The hub-side half of a drone arm's folding joint; the outer half swings down by 90 degrees. Datum: arm axis, x = 0 at the joint's face, x outward, z up.

- Arm tube: 45 mm, its end at x = -25, with a 1.5 mm disc against that end. It has a 4.3 mm hole on top at x = -46. It must neither slip nor turn.
- A 15.8 mm conduit runs through the middle.
- Pivot: a 6 mm pin along y at z = -33. The outer half's tongue is 15.8 mm wide over its bushes. The pin's square head, 8.85 mm with 2.5 mm corners, comes in from +y, must not turn, and presses on the tongue itself. Its M5 nut, on a disc spring at the -y side, draws the tongue against that cheek with about 3.7 kN.
- Latch: an 11.6 mm wide hook grips a 4 mm dowel along y at x = -8, z = 34, with about 150 N.
- Rotor thrust shuts the joint with 107 N m.
- Outdoors, spray chemicals. 900 a year.

Thrust presses the faces together and pulls on the pin: 107 N m over the 58 mm from pin to sleeve top is about 1.8 kN. 6061-T6 carries that easily. One block, milled, keeps socket, pivot and catch true to each other.

The sleeve is 70 mm long and 50 mm across, with a 45.2 mm socket and a 43 mm throat that stops the disc. Two slits, 35 mm deep, let M4 screws in the side ears close it on the tube. A third M4 hole on top takes a screw into the tube's hole, against slip and turning.

Below, a 28 mm fork has a 16 mm gap, set 0.1 mm off centre so that the tongue lies against the nut's side. The +y cheek has a 9 mm square window: the pin's head slides in it but can't turn.

On top, two cheeks 12 mm apart take the hook between them. Their 3.97 mm holes hold the dowel by a press fit.

The model, in build123d:

```python
"""Inner hinge."""

import math
from build123d import *

CLEAR = {2.5: 2.9, 3: 3.4, 4: 4.5, 5: 5.5, 6: 6.6}
SLEEVE_R, SLEEVE_L, SOCKET_DEPTH, SOCKET_D, THROAT_D, THROAT_EDGE, COLLAR = 25, 70, 45, 45.2, 43, 0.5, (48, 5)
GUIDE_T = 1.5
GUIDE_X = SLEEVE_L - SOCKET_DEPTH - GUIDE_T
DECK_Z, DECK_W, BLEND_R = 27, 14, 5
EAR_X, EAR_L, EAR_Y, EAR_H, EAR_SCREW_Y, SLIT, SLIT_DEPTH, KEEPER_X = 55, 16, 36, 14, 31, 0.8, 35, 46
PIN_Z = -33
PIN_D = 6
LUG_R = 7.5
LUG_L = 22
FORK_W = 28
FORK_GAP = 16
TONGUE_W = 13.8
BUSH_FLANGE = (14, 1)
PIN_SQUARE = 9
PIN_SQUARE_R = 2.5
TONGUE_FACE = TONGUE_W / 2 + BUSH_FLANGE[1]
LATCH_Z = 34
CATCH_X = -8
CHEEK_W = 24
CHEEK_GAP = 12
CHEEK_TOP = 39
INNER_CHEEK = 16
DOWEL_HOLE = 3.97
BELOW, ABOVE = (Align.CENTER, Align.CENTER, Align.MAX), (Align.CENTER, Align.CENTER, Align.MIN)


def polar(r, angle):
    return r * math.cos(math.radians(angle)), r * math.sin(math.radians(angle))


def inside_corners(sketch):
    """The corners of a sketch that a cutter can't leave sharp."""
    face = sketch.face()
    return [v for v in face.outer_wire().vertices() if sum(face.is_inside(Vector(v) + Vector(*polar(0.1, 7 + 20 * i))) for i in range(18)) > 9]


def sleeve_section(x, width, low, high):
    """The sleeve's circle with a bar across it, blended in by the cutter's radius."""
    with BuildSketch(Plane.YZ.offset(x)) as section:
        Circle(SLEEVE_R)
        with Locations((0, (low + high) / 2)):
            Rectangle(width, high - low)
        fillet(inside_corners(section.sketch_local), BLEND_R)
    return section.sketch


def hinge_half(way, cheek, lug_width, heel):
    """A slit sleeve that lies toward way along x, with its clamp ears, the latch's cheeks on top and the pivot's lug underneath."""
    along = dict(dir=(way, 0, 0))
    with BuildPart() as half:
        extrude(sleeve_section(0, DECK_W, 0, DECK_Z + BLEND_R), SLEEVE_L - COLLAR[1], **along)
        split(bisect_by=Plane.XY.offset(DECK_Z), keep=Keep.BOTTOM)
        with Locations(Rot(0, way * 90, 0)):
            Cylinder(COLLAR[0] / 2, SLEEVE_L, align=ABOVE)
        extrude(sleeve_section(way * (EAR_X - EAR_L / 2), 2 * EAR_Y, -EAR_H / 2, EAR_H / 2), EAR_L, **along)
        with BuildPart(mode=Mode.PRIVATE) as cheeks:
            extrude(sleeve_section(0, CHEEK_W, 0, CHEEK_TOP), cheek, **along)
            fillet(cheeks.edges().filter_by(Axis.Y).group_by(Axis.Z)[-1], 4)
            with Locations((0, 0, DECK_Z)):
                Box(4 * cheek, CHEEK_GAP, CHEEK_TOP, align=ABOVE, mode=Mode.SUBTRACT)
        add(cheeks.part)
        extrude(sleeve_section(0, FORK_W, -SLEEVE_R, 0), LUG_L, **along)
        with BuildSketch(Plane.XZ) as lug:
            top, foot = PIN_Z + LUG_R, (way * (LUG_L - 3), -SLEEVE_R)
            Polygon(*[(0, 1 - SLEEVE_R), (0, top), (-way * 2.2, top), (-way * LUG_R * 0.87, PIN_Z + LUG_R / 2), *heel, (way * LUG_R / 2, PIN_Z - LUG_R * 0.87), foot,
                      (way * LUG_L, -SLEEVE_R), (way * LUG_L, 1 - SLEEVE_R)][::way], align=None)
            fillet(lug.vertices().sort_by_distance(foot)[0], BLEND_R)
            with Locations((0, PIN_Z)):
                Circle(LUG_R)
        extrude(amount=lug_width / 2, both=True)
        with Locations(Rot(0, way * 90, 0)):
            Cylinder(THROAT_D / 2, SLEEVE_L, align=ABOVE, mode=Mode.SUBTRACT)
            Cone(THROAT_D / 2 + THROAT_EDGE, THROAT_D / 2, THROAT_EDGE, align=ABOVE, mode=Mode.SUBTRACT)
            with Locations((0, 0, SLEEVE_L)):
                Cylinder(SOCKET_D / 2, SLEEVE_L - GUIDE_X, align=BELOW, mode=Mode.SUBTRACT)  # 45 mm arm tube
                Cone(SOCKET_D / 2, SOCKET_D / 2 + 0.5, 0.5, align=BELOW, mode=Mode.SUBTRACT)
        with Locations((way * SLEEVE_L, 0)):
            Box(2 * SLIT_DEPTH, 4 * EAR_Y, SLIT, mode=Mode.SUBTRACT)
        with Locations((way * EAR_X, EAR_SCREW_Y), (way * EAR_X, -EAR_SCREW_Y)):
            Cylinder(CLEAR[4] / 2, EAR_H, align=ABOVE, mode=Mode.SUBTRACT)
            Cylinder(4 / 2, EAR_H, align=BELOW, mode=Mode.SUBTRACT)
        with Locations((way * KEEPER_X, 0)):
            Cylinder(4 / 2, 2 * DECK_Z, align=ABOVE, mode=Mode.SUBTRACT)
    return half.part


with BuildPart() as hinge:
    add(hinge_half(-1, INNER_CHEEK, FORK_W, []))
    with Locations((0, FORK_GAP / 2 - TONGUE_FACE, -SLEEVE_R)):  # the tongue is drawn against the nut's side of the fork
        Box(4 * LUG_L, FORK_GAP, 4 * LUG_R, align=BELOW, mode=Mode.SUBTRACT)
    with Locations(Pos(0, 0, PIN_Z) * Rot(90, 0, 0)):
        Hole(PIN_D / 2)
    with BuildSketch(Plane.XZ), Locations((0, PIN_Z)):
        RectangleRounded(PIN_SQUARE, PIN_SQUARE, PIN_SQUARE_R)
    extrude(amount=-FORK_W, mode=Mode.SUBTRACT)
    with Locations(Pos(CATCH_X, 0, LATCH_Z) * Rot(90, 0, 0)):
        Hole(DOWEL_HOLE / 2)

result = hinge.part
```
